A gantry runs on two profile rails, and each rail needs a support that lifts it off the machine's floor. We need 80 supports a year.

Take the floor as z = 0 and the middle of the rail's length as y = 0.
- The rail is 15 mm wide and 420 mm long, with seven M4 screws at 60 mm pitch. Its underside lies at z = 60.
- The floor is an 8 mm aluminium plate, drilled to suit.
- Two limit sensors sit on the left support's outer side at z = 53.75, centred at y = 97 and y = -121. Each has two M3 screws 32 mm apart. The right support carries none.

About 200 N of gantry may rest on one support. The rail must be straight, and one support must fix the direction of travel for the whole machine. Either support may be asked to do that job.

Straightness matters here, not strength: 200 N on a solid bar is nothing. I use 6061 flat bar, 40 mm wide, sawn to the rail's 420 mm and milled on sole, rail seat and shoulder.

The shoulder stands 2 mm above the seat along one side. The rail is pushed against it before its seven M4 screws are tightened, so a milled face makes it straight.

Four M6 screws hold the support down. Their heads sink 38 mm, which leaves 22 mm under the head; an M6 x 30 then reaches 8 mm into the floor, its full thickness.

Two 4 mm dowels, 390 mm apart, fix the direction. One enters a round hole. The other enters a slot 4.05 mm wide that points at the first, so a small error in spacing does no harm. Both supports are machined alike, sensor threads included, so there is one part to stock.

CAD program (OpenSCAD, mm):

```openscad
/* Riser. */

$fn = 96;

EPS = 0.01;

// rotations that turn z to the way a face looks
UP = [0, 0, 0];
DOWN = [180, 0, 0];
LEFT = [0, -90, 0];
BACK = [0, 1, 0];
SIDES = [-1, 1];
PITCH = [[3, 0.5], [4, 0.7], [5, 0.8], [6, 1], [12, 1.75]];
TAP_DRILL = [[3, 2.5], [4, 3.3], [5, 4.2], [6, 5], [12, 10.2]];
CLEARANCE = [[3, 3.4], [4, 4.5], [5, 5.5], [6, 6.6]];
COUNTERBORE = [[3, 6.5], [4, 8], [5, 10], [6, 11]];
LEAD_IN = 0.5;  // chamfer at the mouth of a seat
DOWEL_D = 4;  // ISO 2338 m6, pressed into H7 holes of one piece; half in each and captive between their shoulders
DOWEL_L = 12;
DOWEL_DEPTH = DOWEL_L / 2 + 0.5;
DOWEL_SLOT_W = 4.05;  // of two dowels that stand far apart, the second enters a slot that points at the first
DOWEL_SLOT_RUN = 2;
FOOT_H = 25;
FLOOR_T = 8;
FLOOR = FOOT_H + FLOOR_T;
SENSED = 202;
MODULE_H = 56;
CARRIAGE_TOP = 64;
SLIDER_GAP = 0.5;
FLAG_L = 16;
SENSOR_Z = 22;
SENSOR_SCREW = 16;
FLAG_Z = (MODULE_H + SLIDER_GAP + CARRIAGE_TOP) / 2;
RISER_W = 40;
RISER_H = 60;
RISER_L = 420;
RISER_Y = 110;
RISER_SHOULDER = 2;
RISER_SCREWS = [-150, -30, 30, 150];
RISER_DOWELS = [-195, 195];
RISER_SEAT = 22;
BLOCK_YS = [174, 282];
RAIL_WR = 15;  // rail width
RAIL_PITCH = 60;  // rail holes' pitch
RAIL_H = 28;  // height from the rail's underside to the carriage's top
BRIDGE_Z = FLOOR + RISER_H + RAIL_H;
RAIL_HOLES = [for (k = [-3:3]) RAIL_PITCH * k];
GANTRY_FLAG_Y = BLOCK_YS[0] + 25;
GANTRY_FLAG_Z = BRIDGE_Z + 4;
GANTRY_SENSOR_Z = GANTRY_FLAG_Z - FLAG_Z + SENSOR_Z;
GANTRY_SENSOR_YS = [GANTRY_FLAG_Y + FLAG_L / 2, GANTRY_FLAG_Y - FLAG_L / 2 - SENSED];

// Holes from a face that looks along way.
module drilled(d, way, points, depth) {
    for (p = points)
        translate(p) rotate(way) translate([0, 0, -depth])
            cylinder(d = d, h = depth + EPS);
}

// A 90 degree cone, d across at the face.
module coned(d, way, points, depth) {
    for (p = points)
        translate(p) rotate(way) translate([0, 0, -depth])
            cylinder(r1 = d / 2 - depth, r2 = d / 2 + EPS, h = depth + EPS);
}

// A bore with its lead-in.
module seat(d, way, points, depth) {
    drilled(d, way, points, depth);
    coned(d + 2 * LEAD_IN, way, points, LEAD_IN);
}

// Reamed for a dowel, which the narrower pilot hole keeps from wandering.
module dowelled(way, points, depth = DOWEL_DEPTH, pilot = DOWEL_L / 2 + 2) {
    seat(DOWEL_D, way, points, depth);
    drilled(DOWEL_D - 0.2, way, points, pilot);
}

// A dowel's slot with its lead-in. Its flanks set the angle; its length takes up the scatter in the distance to the other dowel.
module slotted(way, point, along, depth = DOWEL_DEPTH) {
    ends = [for (s = SIDES) point + s * along * DOWEL_SLOT_RUN / 2];
    hull() drilled(DOWEL_SLOT_W, way, ends, depth);
    hull() coned(DOWEL_SLOT_W + 2 * LEAD_IN, way, ends, LEAD_IN);
}

module tapped(size, way, points, depth) {
    drilled(size, way, points, depth);
    drilled(lookup(size, TAP_DRILL), way, points, depth + 3 * lookup(size, PITCH));
}

module counterbored(size, way, points, depth, sunk) {
    drilled(lookup(size, CLEARANCE), way, points, depth);
    drilled(lookup(size, COUNTERBORE), way, points, sunk);
}

RISER_SLOT = [0, RISER_DOWELS[0], 0];

module riser() {
    difference() {
        translate([-RISER_W / 2, -RISER_L / 2, 0])
            cube([RISER_W, RISER_L, RISER_H + RISER_SHOULDER]);
        // the rail lies against this shoulder
        translate([-RAIL_WR / 2, -RISER_L / 2 - EPS, RISER_H])
            cube([(RAIL_WR + RISER_W) / 2 + EPS, RISER_L + 2 * EPS, RISER_SHOULDER + EPS]);
        tapped(4, UP, [for (y = RAIL_HOLES) [0, y, RISER_H]], 9);
        counterbored(6, UP, [for (y = RISER_SCREWS) [0, y, RISER_H]], RISER_H + EPS, RISER_H - RISER_SEAT);
        dowelled(DOWN, [[0, RISER_DOWELS[1], 0]]);
        slotted(DOWN, RISER_SLOT, BACK);
        tapped(3, LEFT, [for (y = GANTRY_SENSOR_YS, s = SIDES)
            [-RISER_W / 2, y - RISER_Y + s * SENSOR_SCREW, GANTRY_SENSOR_Z - FLOOR]], 6);
    }
}

riser();
```
